The removable lid of a 140 mm engine oil tank carries every hose port and the filler. Heights are from the rim joint, angles from one mark, anticlockwise seen from above.

- Rim: meets its mirror image at height 0, radius 71; O-ring 145 × 6, squeezed 20%; V clamp, 164 mm inside, 20° flanks.
- Filler neck: central, 58 mm outside, foot at 7 mm, with a 5 mm bleed hole at height 15, 110°. The dipstick stands on a floor at 5 mm; its 10 mm guide tube is on the axis.
- Two 13 mm return tubes: tangent to radius 59.5 at height 8.5, at 320° and 50°, rising 30° anticlockwise.
- Supply spigot: 18 mm, radius 49 at height 18.9, 230°, leaning 10° outward.
- Turbo stem: 10.5 mm, vertical, radius 61.5, 140°.
- Inner plate: 133.2 mm across, top face at height 6.5.
- Fresh oil runs down and gas up through the filler; no trapped gas.
- 0.5 bar; 130 °C; 3,000 a year.

All the ports are welded in, so the cover is stainless 304, 1 mm thick, drawn in two stages.

Its middle is a well, 58.2 mm inside, with its floor at 5 mm. The neck drops in with 0.1 mm a side and is held upright by the well's wall. Eight 7 mm windows in the floor pass oil down and gas up. Round the well the cover rises above the windows and would trap gas, so a 5 mm bleed hole goes through the well's wall at 15 mm, in line with the neck's. Its top edge is at 17.5 mm and the cover's underside rises to 21 mm, so oil that floods the hole still shuts in about 7 ml of gas. The dipstick's full mark is 62 mm below the rim joint, so only a badly overfilled tank gets there.

From the well a 15° cone falls to a shoulder with a 13 mm radius. Below it the wall closes round the inner plate, then turns out into the rim. The rim has a groove 2.4 mm deep, half of what the O-ring needs.

Port holes are 0.2 mm over their tubes, for welding. Those of the return tubes and turbo stem graze the shoulder, where a punch would skid, so they are milled after drawing.

CAD program (FreeCAD, mm):

```python
"""Cover."""

import FreeCAD as App
import Part
from FreeCAD import Vector
from math import cos, radians, sin, sqrt, tan

T = 1  # the cover's sheet
THICK = 1.5
PLAY = 0.2
BODY_R = 70
CHANNEL_R, CHANNEL_H, FLANK_R, FLANK, RIM_R = 72.5, 2.4, 77.5, 20, 81
DOME_SLOPE, SHOULDER_R, SHOULDER_Z, SHOULDER_ROUND = 15, 64.5, 12.5, 13
WELL_Z, WELL_ROUND = 5, 2  # floor of the filler well
WINDOW_D, WINDOW_R, WINDOWS = 7, 22, 8  # pass fresh oil down and gas up
BLEED_A, BLEED_Z, BLEED_D = 110, 15, 5  # through well and neck: vents the dome, and lets air out while oil is poured in
NECK_R = 29
TURBO_A = 140
TURBO_R = 61.5
TURBO_STEM_D = 10.5
INLET = dict(thread=19.05, pitch=25.4 / 16, length=16.7, nose=16.6, nose_l=6.4, tip=10.8, bore=9.9, af=21, tube=13, socket=4, spigot=0)
OUTLET = dict(thread=22.23, pitch=25.4 / 14, length=19.3, nose=19.5, nose_l=6.8, tip=13.7, bore=12.3, af=24, tube=14, socket=8, spigot=6)
SPIGOT_D = 18  # passes through the cover
INLET_AS, INLET_R, INLET_Z, INLET_RISE = (320, 50), 59.5, 8.5, 30  # where each tube's axis is tangent
INLET_OUT = 32  # from there to the hexagon
OUTLET_A, OUTLET_R, OUTLET_LEAN = 230, 49, 10  # in line with the suction tube, which ends on the tank's axis
GUIDE_D = 10


def polar(r, angle):
    return r * cos(radians(angle)), r * sin(radians(angle))


def dome_z(r):
    """Height of the cover's underside on its cone."""
    return SHOULDER_Z + (SHOULDER_R - r) * tan(radians(DOME_SLOPE))


def flank_z(r):
    """Height of the rim's underside on its flank."""
    return CHANNEL_H - (r - FLANK_R) * tan(radians(FLANK))


def placed(position, axis, angle):
    return App.Placement(Vector(*position), App.Rotation(Vector(*axis), angle))


def turned(angle):
    """Turn about the tank's axis."""
    return placed((0, 0, 0), (0, 0, 1), angle)


WELL_R = NECK_R + PLAY / 2
HEX_IN, HEX_UP = polar(OUTLET["af"] / sqrt(3), OUTLET_LEAN)  # the outlet's inner corner stands on the dome
OUTLET_Z = dome_z(OUTLET_R - HEX_IN) + T / cos(radians(DOME_SLOPE)) - HEX_UP
INLETS = [turned(a) * placed((INLET_R, 0, INLET_Z), (1, 0, 0), INLET_RISE - 90) for a in INLET_AS]
SUCTION = turned(OUTLET_A) * placed((OUTLET_R, 0, OUTLET_Z), (0, 1, 0), OUTLET_LEAN)
BLEED = turned(BLEED_A) * placed((NECK_R, 0, BLEED_Z), (0, 1, 0), 90)
RIM = [(CHANNEL_R, 0, 2), (CHANNEL_R + 1.5, CHANNEL_H, 1.5), (FLANK_R, CHANNEL_H, 3), (RIM_R, flank_z(RIM_R))]
COVER_SKIN = [(0, WELL_Z - T), (WELL_R + T, WELL_Z - T, WELL_ROUND + T), (WELL_R + T, dome_z(WELL_R + T), 2),
              (SHOULDER_R, SHOULDER_Z, SHOULDER_ROUND), (BODY_R - T, 0, 2.5), *RIM]


def sheet_section(skin, thickness):
    """Rounded underside and the parallel top side, closed by upright ends."""
    points = [Vector(p[0], 0, p[1]) for p in skin]
    lower, upper = [], []  # start, middle and end of each corner's arc
    for a, p, b, corner in zip(points, points[1:], points[2:], skin[1:-1]):
        r = corner[2]
        u, v = (p - a).normalize(), (b - p).normalize()
        half = u.getAngle(v) / 2
        arc = [
            (p - u * (r * tan(half)), u),
            (p + (v - u).normalize() * (r / cos(half) - r), u + v),
            (p + v * (r * tan(half)), v),
        ]
        lower.append([q for q, _ in arc])
        upper.append([q + Vector(-d.z, 0, d.x).normalize() * thickness for q, d in arc])

    first, last = points[0], points[-1]
    edges = []
    here = first
    for start, middle, end in lower:
        edges += [Part.LineSegment(here, start).toShape(), Part.Arc(start, middle, end).toShape()]
        here = end
    rim_top = last + Vector(0, 0, thickness / cos(radians(FLANK)))
    edges += [Part.LineSegment(here, last).toShape(), Part.LineSegment(last, rim_top).toShape()]
    here = rim_top
    for start, middle, end in reversed(upper):
        edges += [Part.LineSegment(here, end).toShape(), Part.Arc(end, middle, start).toShape()]
        here = start
    first_top = first + Vector(0, 0, thickness)
    edges += [Part.LineSegment(here, first_top).toShape(), Part.LineSegment(first_top, first).toShape()]
    return Part.Face(Part.Wire(edges))


def drill(location, diameter, length):
    """Cylinder centred on the location."""
    cylinder = Part.makeCylinder(diameter / 2, length, Vector(0, 0, -length / 2))
    cylinder.Placement = location
    return cylinder


cover = sheet_section(COVER_SKIN, T).revolve(Vector(0, 0, 0), Vector(0, 0, 1), 360)

# upright holes: guide, windows and turbo stem
cover = cover.cut(Part.makeCylinder((GUIDE_D + PLAY) / 2, 2 * SHOULDER_Z))
for i in range(WINDOWS):
    x, y = polar(WINDOW_R, i * 360 / WINDOWS)
    cover = cover.cut(Part.makeCylinder(WINDOW_D / 2, 2 * SHOULDER_Z, Vector(x, y, 0)))
x, y = polar(TURBO_R, TURBO_A)
cover = cover.cut(Part.makeCylinder((TURBO_STEM_D + PLAY) / 2, 2 * SHOULDER_Z, Vector(x, y, 0)))

cover = cover.cut(drill(BLEED, BLEED_D, 4 * THICK))
cover = cover.cut(drill(SUCTION, SPIGOT_D + PLAY, 2 * SPIGOT_D))
for inlet in INLETS:
    cover = cover.cut(drill(inlet, INLET["tube"] + PLAY, 2 * INLET_OUT))

result = cover.removeSplitter()
Part.show(result)
```
